The hooked end of a stand's leg holds a tablet's lower edge and rests on the table. It must grip both without scratching.

Datum: foot of the stand's hinge; x up, y along the leg, z outwards from the leg's inner side.

- Hard ABS core, already made: z 0.8–3.2, lower edge x 0.7, far end y 109.8. Its notch is 12.3 mm wide with its corner at x 8.9, y 87.5; floor rising 11°, back leaning 27°.
- The core starts at the blade's end, y 67 at x 0, slanted 13.5°. The blade's lower edge is at x 0.
- Bosses, 5 mm, z 0–4, at x/y 6.5/77.5, 18.5/78, 6.5/103.5, 18.5/102.5; their 2.4 mm holes stay open. Two 2 mm holes cross the core.
- The opposite hook meets z 0.
- Tablet 7 mm thick, set 30° askew; 2.5 N down, 7 N on lip and back.
- 200,000 yearly.

TPE of a grade that bonds to ABS is shot round the core in a second mould. The skin is 0.8 mm on the faces, ending flush with the bosses, and 1 mm on the edges.

That makes the notch 10.5 mm wide. With the tablet 30° askew, 10.5 cos 30 − 4 sin 30 = 7.1 mm passes even with square edges, and the 1.1 mm rounding adds to it. The back face and lip keep the core's angles, so the core backs the rubber wherever the tablet presses.

The sole lies at x −0.28, so rubber reaches the table first. TPE fills the core's two cross holes and ties the skins together. At the blade the tip laps the rounded end by 0.5 mm; the rubber is thin there.

The gate breaks off in a dimple 0.2 mm deep on the outer face, so its stub cannot hold the hooks apart. Only 0.6 mm of skin is left under it.

The model, in FreeCAD:

```python
"""Centre tip."""

import FreeCAD as App
import Part
from FreeCAD import Vector
from math import copysign, cos, radians, sin, tan

DRAFT = 1.5
THICK, EDGE_R = 4, 1.4               # thickness of tip and blade; rounding of the blade's edges
MID = THICK / 2
SET_BACK = 0.2                       # of the blade's inner face, so that the hooks meet first
HINGE_W = 21
INSET = 0.02                         # the blade's edges lie just inside the hinge's ends
SHOULDER_X, BLADE_CORNER_R = 31, 1.6
KINK_Y, KINK_R = 10.5, 30            # where the sloping edge starts to rise
SEAM_Y, SEAM_ANGLE = 67, 13.5        # the blade's slanted end
PROUD = 0.3                          # the rubber stands beyond the blade's edges
LAP = 0.5                            # and laps the blade's rounded end
TIP_EDGE_R = 1.1
HOOK_ANGLE = 11                      # notch floor, lip and toe lean together
BACK_ANGLE = 27                      # the device leans on this face
NOTCH = (10, 88)                     # corner of back face and floor
NOTCH_W, NOTCH_R = 10.5, 0.8
LIP_X, LIP_THICK = 23.5, 11.2
CREST_R, LIP_R, LIP_END_R, TOE_R = 1.6, 3.5, 6, 6
BOSSES = [(6.5, 77.5), (18.5, 78), (6.5, 103.5), (18.5, 102.5)]
BOSS_D = 5
GATE, DIMPLE_D, DIMPLE_DEPTH = (5.5, 90.5), 1.2, 0.2
TONGUE_THICK, TONGUE_EDGE_R, SKIN = 2.4, 0.6, 1         # hard core of the hook
HOOK_ROOT = 2                        # how far the hook's outline reaches into the blade
KEY_HOLES, KEY_HOLE_D = [(12.5, 78), (12.5, 103)], 2    # the two skins join through these
KNUCKLE_R = THICK


def slope(angle):
    return tan(radians(angle))


ROOT_X = HINGE_W - INSET
SHOULDER_Y = SEAM_Y + SHOULDER_X * slope(SEAM_ANGLE)
RISE = (SHOULDER_X - ROOT_X) / (SHOULDER_Y - KINK_Y)


def on_seam(x, back=0):
    return Vector(x, SEAM_Y + x * slope(SEAM_ANGLE) - back, 0)


def axes(angle):
    """The x and y directions, turned by an angle."""
    a = radians(angle)
    return Vector(cos(a), sin(a), 0), Vector(-sin(a), cos(a), 0)


def crossing(line, other):
    """Where two lines meet, each a point and a direction."""
    (p, d), (q, e) = line, other
    return p + d * ((q - p).cross(e).z / d.cross(e).z)


def rounded(corners, inset=0):
    """A wire from anticlockwise (point, corner radius) pairs, moved inwards by an inset."""
    bends = []
    for i, (point, radius) in enumerate(corners):
        before = (point - corners[i - 1][0]).normalize()
        after = (corners[(i + 1) % len(corners)][0] - point).normalize()
        turn = before.cross(after).z
        corner = point + (after - before) * (inset / turn)
        if radius:
            radius -= copysign(inset, turn)     # hollow corners grow
        half = before.getAngle(after) / 2
        to_centre = (after - before).normalize()
        bends.append((radius,
                      corner - before * (radius * tan(half)),
                      corner + to_centre * (radius / cos(half) - radius),
                      corner + after * (radius * tan(half))))
    edges = []
    for (radius, start, middle, end), following in zip(bends, bends[1:] + bends[:1]):
        if radius:
            edges.append(Part.Arc(start, middle, end).toShape())
        edges.append(Part.LineSegment(end, following[1]).toShape())
    return Part.Wire(edges)


def blade_plan():
    return [(Vector(INSET, -KNUCKLE_R, 0), 0), (Vector(ROOT_X, -KNUCKLE_R, 0), 0),
            (Vector(ROOT_X, KINK_Y, 0), KINK_R),
            (on_seam(SHOULDER_X), BLADE_CORNER_R), (on_seam(INSET), BLADE_CORNER_R)]


def hook_plan(skin=0):
    """The hook's outline, less a skin all round; its root reaches back into the blade."""
    up, ahead = axes(0)
    notch = Vector(*NOTCH, 0)
    lip, floor = axes(-HOOK_ANGLE)
    back, back_normal = axes(-BACK_ANGLE)
    edges = [  # each with the radius of the corner that follows it
        ((on_seam(0, HOOK_ROOT), axes(SEAM_ANGLE)[0]), 0),                          # root
        ((Vector(SHOULDER_X + PROUD - skin, SHOULDER_Y, 0), Vector(RISE, 1, 0)), CREST_R),  # shoulder
        ((notch - back_normal * skin, back), NOTCH_R + skin),                       # back face
        ((notch - lip * skin, floor), NOTCH_R + skin),                              # floor
        ((notch + floor * (NOTCH_W + skin), lip), LIP_R - skin),                    # lip
        ((up * (LIP_X - skin), ahead), LIP_END_R - skin),                           # top of the lip
        ((notch + floor * (NOTCH_W + LIP_THICK - skin), lip), TOE_R - skin),        # toe
        ((up * (INSET - PROUD + skin), ahead), 0)]                                  # sole
    return [(crossing(edge, after), r) for (edge, r), (after, _) in zip(edges, edges[1:] + edges[:1])]


def discs(points, d, thick, angle=DRAFT):
    """Round studs, drafted to both sides of the parting plane."""
    end_r = d / 2 - thick / 2 * slope(angle)
    return [Part.makeCone(d / 2, end_r, thick / 2, Vector(x, y, MID), Vector(0, 0, side))
            for x, y in points for side in (1, -1)]


def drafted(plan, height, edge_r):
    """A plan raised from z = 0 with draft, its top edges rounded."""
    top = rounded(plan, height * slope(DRAFT)).translated(Vector(0, 0, height))
    part = Part.makeLoft([rounded(plan), top], True, True)
    return part.makeFillet(edge_r, [e for e in part.Edges if e.BoundBox.ZMin > height / 2])


def slab(plan, thick, edge_r, set_back=0):
    """The same to both sides of a parting plane; the lower face may be set back."""
    lower = drafted(plan, thick / 2 - set_back, edge_r).mirror(Vector(0, 0, 0), Vector(0, 0, 1))
    upper = drafted(plan, thick / 2, edge_r)
    return upper.fuse(lower).translated(Vector(0, 0, MID))


def make_centre_tip():
    blade = slab(blade_plan(), THICK, EDGE_R, set_back=SET_BACK)
    tongue = slab(hook_plan(SKIN), TONGUE_THICK, TONGUE_EDGE_R).cut(
        discs(KEY_HOLES, KEY_HOLE_D, TONGUE_THICK, angle=-DRAFT))
    bosses = discs(BOSSES, BOSS_D, THICK)
    beyond_seam = Part.makeBox(100, 100, 100, Vector(-50, -LAP, -50))
    beyond_seam.rotate(Vector(0, 0, 0), Vector(0, 0, 1), SEAM_ANGLE)
    beyond_seam.translate(Vector(0, SEAM_Y, 0))
    # the dimple in which the gate breaks off
    dimple = Part.makeCone(
        DIMPLE_D / 2 - DIMPLE_DEPTH, DIMPLE_D / 2, DIMPLE_DEPTH, Vector(*GATE, THICK - DIMPLE_DEPTH))
    return (
        slab(hook_plan(), THICK, TIP_EDGE_R)
        .common(beyond_seam)
        .cut(blade)
        .cut(tongue)
        .cut(bosses)
        .cut(dimple)
        .removeSplitter()
    )


result = make_centre_tip()
Part.show(result)
```
